- Two rings close the ends of a servo motor's rotor core. They hold it lengthwise, and metal is drilled out of them to balance the rotor.
- Datum: the core's end face and the shaft axis.
- Shaft seat: 16.04 mm. At the front a 19 mm shaft shoulder stands 3 mm from the core.
- Core: hexagonal, flats 15 mm from the axis, with openings out to 24.4 mm diameter. Magnets sit on the flats.
- Fixed winding parts begin at 39.8 mm diameter.
- Both rings go on from the rear of the shaft.
- Speed: 6,000 rpm.
- 40,000 a year.

Next to the magnets a steel ring would draw flux out of the core's ends, so the ring is brass. C360 also turns and drills easily. Each ring is turned from bar, parted off and faced.

- The 16 mm bore is 0.04 mm smaller than the shaft seat. This press fit holds the core lengthwise without another fastener.
- The thickness is 3 mm, which fills the space between core and shoulder at the front.
- The outside is 28 mm. That covers the core's openings, stays within its flats, and puts the balancing holes well away from the axis.
- The leading end of the bore has a 0.5 mm chamfer, so the ring starts straight on the shaft.

The part in FreeCAD (millimetres):

```python
"""Balance ring. Z points to the front of the shaft: the front ring lies on the core with z = 0, the rear ring with its chamfered face, z = 3."""

import FreeCAD as App
import Part
from FreeCAD import Vector

LEAD = 0.5                      # lead-in chamfers
CORE_BORE = 16
RING_D, RING_T = 28, 3


def half_section(points):
    """A closed outline of (radius, z) to revolve."""
    corners = [Vector(x, 0, z) for x, z in points]
    return Part.Face(Part.makePolygon(corners + corners[:1]))


EDGE = 0.3                      # chamfer on the ring's outer edge

# each rotor's rings get their own balancing holes, which are left out
r, bore = RING_D / 2, CORE_BORE / 2
ring = half_section([(bore, 0), (r, 0), (r, RING_T - EDGE), (r - EDGE, RING_T), (bore + LEAD, RING_T), (bore, RING_T - LEAD)]).revolve(Vector(0, 0, 0), Vector(0, 0, 1), 360)

result = ring
Part.show(result)
```
